To focus a microscope camera adapter, the installer turns a key in the side of its drum and a lens cell inside rises or sinks. This part turns the one motion into the other. Distances are radii from the optical axis, along the part's own axis.

- It turns in a radial hole, Ø7.99, from radius 30 in to 16, and is fitted from outside.
- The cell's surface is at 15.97. A crosswise slot in it, 4.99 wide, has its floor at 12.5.
- The cell must move at least ±0.95 mm within a quarter turn each way.
- A fixed steel dowel, Ø2, crosses the hole at radius 24.5, its axis 3.5 mm beside the part's axis. It must keep the part from moving in or out.
- A 6 × 1 O-ring between part and hole gives drag and keeps ethanol out.
- Tool: 3 mm hexagon key, up to 150 N mm.
- If the cell is locked, it slips at about 80 N.

Yearly need: 2,000.

A tip set 1.1 mm off the axis lifts the cell ±1.1 mm in a quarter turn each way. The tip is Ø4.96 for a close fit in the slot, and it stays within the Ø7.96 journal's circle, so the pin passes through its own hole. It ends 0.4 mm short of the slot's floor.

Stainless 303 turns freely and stands ethanol on the exposed head. The pin is turned from bar, then the tip is milled and the socket broached. A 3 mm pilot runs 0.5 mm deeper than the socket to take the chips.

The dowel runs in a groove 2.1 wide and Ø4.2 at its floor, which clears the dowel by 0.4 mm. This is the thinnest section: 150 N mm gives 16 × 150 / (π × 4.2³) = 10 MPa. With 80 N at its far end the tip's root bends at about 23 MPa.

The O-ring's groove is Ø6.3, so the 1 mm cord is squeezed to 0.85 mm.

The part in build123d (millimetres):

```python
"""Focus pin. Socket face on z = 0, which is radius 30.7; eccentric tip toward -z, the optical axis."""

import math
from build123d import *

EDGE = 0.3
FINE_EDGE = 0.2
DRILL_POINT = 140
BODY_D = 60
PIN_HOLE = 8
KEY = 3  # hexagon key ISO 2936, for focus and lock
KEEPER_X = 24.5
DOWEL_D = 2
SLOT_W = 5
SLOT_FLOOR = 12.5
HEAD_D, PIN_PROUD, PIN_ROUND = 7, 0.7, 0.5
PIN_SOCKET, SOCKET_TURN = KEY + 0.05, 30
PIN_D, HEAD_L, SOCKET_DEPTH, SOCKET_DRILLED = PIN_HOLE - 0.04, 1.9, 2.8, 3.3
GROOVE_D, GROOVE_W = 4.2, DOWEL_D + 0.1
GLAND_D, GLAND_W, GLAND_Z = 6.3, 1.5, -3.5  # 15% squeeze
THROW, TIP_D, TIP_L, TIP_GAP = 1.1, SLOT_W - 0.04, 3.5, 0.4
PIN_FACE_R = BODY_D / 2 + PIN_PROUD
PIN_L = PIN_FACE_R - SLOT_FLOOR - TIP_GAP
JOURNAL_L = PIN_L - TIP_L
GROOVE_Z = KEEPER_X - PIN_FACE_R
DOWN = (Align.CENTER, Align.CENTER, Align.MAX)


def rims(piece, *places):
    """The round edges at these (diameter, z)."""
    circles = piece.edges().filter_by(GeomType.CIRCLE)
    return [e for e in circles if any(math.dist((2 * e.radius, e.arc_center.Z), place) < 0.01 for place in places)]


def point_length(d, angle=DRILL_POINT):
    return d / 2 / math.tan(math.radians(angle / 2))


def drilled(d, depth, angle=DRILL_POINT):
    """The room of a blind hole below z = 0, with the drill's point."""
    with BuildPart() as hole:
        with BuildSketch(Plane.XZ):
            Polygon((0, 0), (0, -depth - point_length(d, angle)), (d / 2, -depth), (d / 2, 0), align=None)
        revolve(axis=Axis.Z)
    return hole.part


pilot = drilled(KEY, SOCKET_DRILLED)
with BuildPart() as pin:
    Cylinder(HEAD_D / 2, HEAD_L, align=DOWN)
    with Locations((0, 0, -HEAD_L)):
        Cylinder(PIN_D / 2, JOURNAL_L - HEAD_L, align=DOWN)
    fillet(rims(pin, (HEAD_D, 0)), PIN_ROUND)
    chamfer(rims(pin, (PIN_D, -HEAD_L), (PIN_D, -JOURNAL_L)), FINE_EDGE)
    # Grooves for the O-ring and the keeper dowel
    for d, width, z in (GLAND_D, GLAND_W, GLAND_Z), (GROOVE_D, GROOVE_W, GROOVE_Z):
        with BuildSketch(Plane.XY.offset(z)):
            Circle(PIN_D)
            Circle(d / 2, mode=Mode.SUBTRACT)
        extrude(amount=width / 2, both=True, mode=Mode.SUBTRACT)
    # Eccentric tip
    with Locations((THROW, 0, -JOURNAL_L)):
        Cylinder(TIP_D / 2, TIP_L, align=DOWN)
    chamfer(rims(pin, (TIP_D, -PIN_L)), EDGE)
    # Hexagon socket, with chip room below it
    add(pilot, mode=Mode.SUBTRACT)
    with BuildSketch():
        RegularPolygon(PIN_SOCKET / 2, 6, major_radius=False, rotation=SOCKET_TURN)
    extrude(amount=-SOCKET_DEPTH, mode=Mode.SUBTRACT)

result = pin.part
```
